Outer skin for an instrument's wedge base, 150 a year, wiped daily with disinfectant.

x from the middle, y rearward from the tower's face, z from the bench, s up the deck. The deck slopes 17°, z 198 at y 0. Through it pass (x/s):
- 24 mm valve threads: -246/-105, -145/-81, -113/-114, -251/-172, -184/-177, -117/-182
- 56 mm pump housing: -13/-76; its M4 screws: x -59 and 14, s -105 and -47; a 5 mm switch: -56.5/-76
- 157 × 263 screen frame: 191.5/-119
- 131 × 210 hatch: 0/-245

A 1.5 mm steel plate bonded beneath, within x -295 to 285 and s -364 to 55, carries the loads; the stack is 4.8. The 250 mm tower, centred x -110, y 68, needs 1 mm for sealant; its 230 mm rear cover slides off rearward. Rear sockets: 97 × 48 at x 157, z 80. Two 8 mm plugs, right wall: y -115, z 89; y -85, z 98.

At 150 a year a formed sheet pays where a large injection mould does not. I vacuum form the shell in flame-retardant ABS in a female tool, rout the openings and paint it. The walls lean in by 1° so that it releases. Corners of 45 mm and a 5 mm deck edge are easy to wipe and kinder to the stretching sheet.

The nominal wall is 3.3 mm, but forming scatters it. Under the deck I skim it to 2.8 mm over the plate's whole seat. With 0.5 mm of bond and 1.5 mm of steel, that makes the 4.8 mm stack. Where the sheet forms thinner than 2.8 mm, the bond makes it up, and a jig holds the 4.8 mm while it cures.

Valve holes are 24.3 mm, the pump's is 58 mm and the screen's has 0.3 mm of play all round. The tower's cut-out follows its outline at 1 mm. Toward the rear it runs straight, 233 mm wide, so the cover can slide out. A 108 by 52 mm window frees the sockets.

The model, in build123d:

```python
"""Base shell."""

import math
from collections import namedtuple
from functools import cache
from build123d import *

sin = lambda degrees: math.sin(math.radians(degrees))
cos = lambda degrees: math.cos(math.radians(degrees))
tan = lambda degrees: math.tan(math.radians(degrees))
BOTH = (-1, 1)
DOWN = (Align.CENTER, Align.CENTER, Align.MAX)
X = Vector(1, 0, 0)
Z = Vector(0, 0, 1)
PITCH = {3: 0.5, 4: 0.7, 5: 0.8, 6: 1, 8: 1.25}
CLEAR = {3: 3.4, 4: 4.5, 5: 5.5, 6: 6.6, 8: 9}
LEAD_IN = 0.5
RIM_Z, DECK_Z, SLOPE = 22, 198, 17
BASE_FRONT, BASE_REAR, BASE_HALF, BASE_TAPER, BOW_R, CORNER_R, EDGE_R = -361, 122, 311, 4, 1100, 45, 5
WALL, INNER_R, DRAFT = 3.3, 2.25, 1
TOWER_GAP, NOTCH_HALF, NOTCH_Y = 1, 116.5, 100
SIDE_PLUGS = ((-115, 89), (-85, 98))
PLUG_HOLE = 8
DECK = Plane((0, 0, DECK_Z), X, (0, -sin(SLOPE), cos(SLOPE)))
NORMAL = DECK.z_dir
DECK_WALL = 2.8
SKIM_HALF, SKIM_S, SKIM_BOW_R, SKIM_R = 297, (-368, 62), 1000, 34
HATCH_AT = (0, -245)
HATCH_W = 131
HATCH_L = 210
HATCH_R = 3
BEZEL_AT = (191.5, -119)
SPIGOT_W = 157
SPIGOT_L = 263
SPIGOT_R = 4
SPIGOT_GAP = 0.3
TOWER_X = -110
TOWER_Y = 68
TOWER_R = 125
SKIN_T = 2
SKIN_R = 3
DECK_VALVES = {6: (-246, -105, -25), 7: (-145, -81, 86), 8: (-113, -114, 176), 9: (-251, -172, 176), 10: (-184, -177, 176), 11: (-117, -182, -4)}
HEAD_THREAD = 24
HEAD_PLAY = 0.15
HEAD_STEP, HEAD_FLAT = (27, 1.4), 12.2  # for keyed holes only, as in the steel plate; the shell's are round
PUMP_AT = (-13, -76)
PUMP_SCREWS = [(x, k * 29) for x in (-46, 27) for k in BOTH]
PUMP_HOLE = 58
REED_X = -43.5
REED_WAY = 10
PORT_AT = (158, 110)
PORT_Z = 80
PORT_WINDOW = (108, 52)
PORT_R = 6
Holes = namedtuple("Holes", "at way d depth kind through sink pitch", defaults=("drill", False, 0, 0))


def shifted(points, by):
    return [(x + by[0], y + by[1]) for x, y in points]


def facing(at, way):
    """A place whose z points the given way."""
    return Plane(at, z_dir=way).location


def pilot(holes):
    """Diameter and depth that are drilled before tapping or reaming."""
    pitch = holes.pitch or PITCH.get(holes.d, 0)
    under, beyond = {"tap": (pitch, 2 * pitch), "ream": (0.2, 0.8)}.get(holes.kind, (0, 0))
    return round((holes.d - under) * 10 + 0.01) / 10 if under else holes.d, holes.depth + beyond * (not holes.through)


def bore(*patterns):
    """Drills, reams, taps and countersinks the open part."""
    for holes in patterns:
        with Locations(*[facing(p, -Vector(holes.way)) for p in holes.at]):
            Cylinder(holes.d / 2, holes.depth, align=DOWN, mode=Mode.SUBTRACT)
            if pilot(holes)[1] > holes.depth:
                Cylinder(pilot(holes)[0] / 2, pilot(holes)[1], align=DOWN, mode=Mode.SUBTRACT)
            if holes.sink:
                Cone(holes.d / 2, holes.sink / 2, (holes.sink - holes.d) / 2, align=DOWN, mode=Mode.SUBTRACT)


def circles(points, d):
    """Cuts round holes in the open sketch."""
    with Locations(*points):
        Circle(d / 2, mode=Mode.SUBTRACT)


def valve_holes(valves, keyed):
    """Cuts the valves' holes in the open sketch: plain round ones for this shell, or keyed ones with a flat that clocks the valve."""
    with BuildSketch() as hole:
        Circle((HEAD_STEP[0] if keyed else HEAD_THREAD) / 2 + HEAD_PLAY)
        if keyed:
            with Locations((-HEAD_FLAT - HEAD_PLAY, 0)):
                Rectangle(HEAD_THREAD, HEAD_THREAD, align=(Align.MAX, Align.CENTER), mode=Mode.SUBTRACT)
    with Locations(*[Pos(x, y) * Rot(Z=turn) for x, y, turn in valves.values()]):
        add(hole.sketch, mode=Mode.SUBTRACT)


def base_plan(inset=0):
    with BuildSketch() as plan:
        Polygon(*[(k * (BASE_HALF - y * tan(BASE_TAPER)), y) for k, y in ((1, BASE_FRONT), (1, BASE_REAR), (-1, BASE_REAR), (-1, BASE_FRONT))], align=None)
        with Locations((0, BASE_FRONT + BOW_R)):
            Circle(BOW_R, mode=Mode.INTERSECT)
        fillet([v for v in plan.vertices() if abs(v.X) > BOW_R / 10], CORNER_R)
        if inset:
            offset(amount=-inset)
    return plan.sketch


def tower_plan(inset=0):
    with BuildSketch() as plan:
        with Locations((0, TOWER_Y)):
            Circle(TOWER_R - inset)
        with Locations((0, inset)):
            Rectangle(2 * TOWER_R, TOWER_R, align=(Align.CENTER, Align.MAX), mode=Mode.SUBTRACT)
        fillet(plan.vertices().group_by(Axis.Y)[0], max(SKIN_R + SKIN_T - inset, SKIN_R))
    return plan.sketch


@cache
def wedge(inset=0):
    """The base's outer body, or the room inside it."""
    with BuildPart() as body:
        extrude(Pos(Z=RIM_Z) * base_plan(inset), amount=DECK_Z + BASE_REAR * tan(SLOPE), dir=Z, taper=DRAFT)
        split(bisect_by=DECK.offset(-inset), keep=Keep.BOTTOM)
        fillet(body.faces().filter_by(DECK)[0].edges(), INNER_R if inset else EDGE_R)
    return body.part


def on_side(k, y, z, inset=0):
    """A point of the left or right wall, and the level way out of it."""
    return Vector(k * (BASE_HALF - y * tan(BASE_TAPER) - (inset + (z - RIM_Z) * tan(DRAFT)) / cos(BASE_TAPER)), y, z), Vector(k * cos(BASE_TAPER), sin(BASE_TAPER), 0)


SIDE_OUT = on_side(1, 0, 0)[1] * cos(DRAFT) + Z * sin(DRAFT)
SIDE_HOLES = Holes([on_side(1, y, z)[0] for y, z in SIDE_PLUGS], -SIDE_OUT, PLUG_HOLE, WALL + 1, through=True)


def deck_openings(keyed):
    """Cuts what the shell and the plate under it both pass, in the open sketch."""
    valve_holes(DECK_VALVES, keyed)
    circles([PUMP_AT], PUMP_HOLE)
    circles(shifted(PUMP_SCREWS, PUMP_AT), CLEAR[4])
    circles(shifted([(REED_X, 0)], PUMP_AT), REED_WAY)
    with Locations(BEZEL_AT):
        RectangleRounded(SPIGOT_W + 2 * SPIGOT_GAP, SPIGOT_L + 2 * SPIGOT_GAP, SPIGOT_R, mode=Mode.SUBTRACT)


def deck_cuts():
    with BuildSketch() as kept:
        Rectangle(2 * BOW_R, 2 * BOW_R)
        deck_openings(False)
        with Locations(HATCH_AT):
            RectangleRounded(HATCH_W, HATCH_L, HATCH_R, mode=Mode.SUBTRACT)
    return Sketch([Face(w) for w in kept.sketch.face().inner_wires()])


def tower_cut():
    with BuildSketch() as cut:
        add(Pos(X=TOWER_X) * tower_plan(-TOWER_GAP))
        with Locations((TOWER_X, NOTCH_Y)):
            Rectangle(2 * NOTCH_HALF, TOWER_R, align=(Align.CENTER, Align.MIN))
    return cut.sketch


def deck_seat():
    """The skimmed seat of the deck plate."""
    front, rear = SKIM_S
    with BuildSketch() as seat:
        with Locations((0, rear)):
            Rectangle(2 * SKIM_HALF, SKIM_BOW_R, align=(Align.CENTER, Align.MAX))
        with Locations((0, front + SKIM_BOW_R)):
            Circle(SKIM_BOW_R, mode=Mode.INTERSECT)
        fillet([v for v in seat.vertices() if abs(v.X) > SKIM_R], SKIM_R)
    return seat.sketch


@cache
def make_base_shell():
    with BuildPart() as shell:
        add(wedge())
        add(wedge(WALL), mode=Mode.SUBTRACT)
        extrude(DECK.offset(-DECK_WALL) * deck_seat(), amount=WALL, dir=-NORMAL, mode=Mode.SUBTRACT)
        extrude(DECK * deck_cuts(), amount=2 * WALL, dir=NORMAL, both=True, mode=Mode.SUBTRACT)
        extrude(tower_cut(), amount=2 * DECK_Z, dir=Z, mode=Mode.SUBTRACT)
        with BuildSketch(Plane.XZ.offset(-BASE_REAR)):
            with Locations((PORT_AT[0], PORT_Z)):
                RectangleRounded(*PORT_WINDOW, PORT_R)
        extrude(amount=3 * WALL, mode=Mode.SUBTRACT)
        bore(SIDE_HOLES._replace(at=[p + SIDE_OUT * LEAD_IN for p in SIDE_HOLES.at]))
    return shell.part


result = make_base_shell()
```
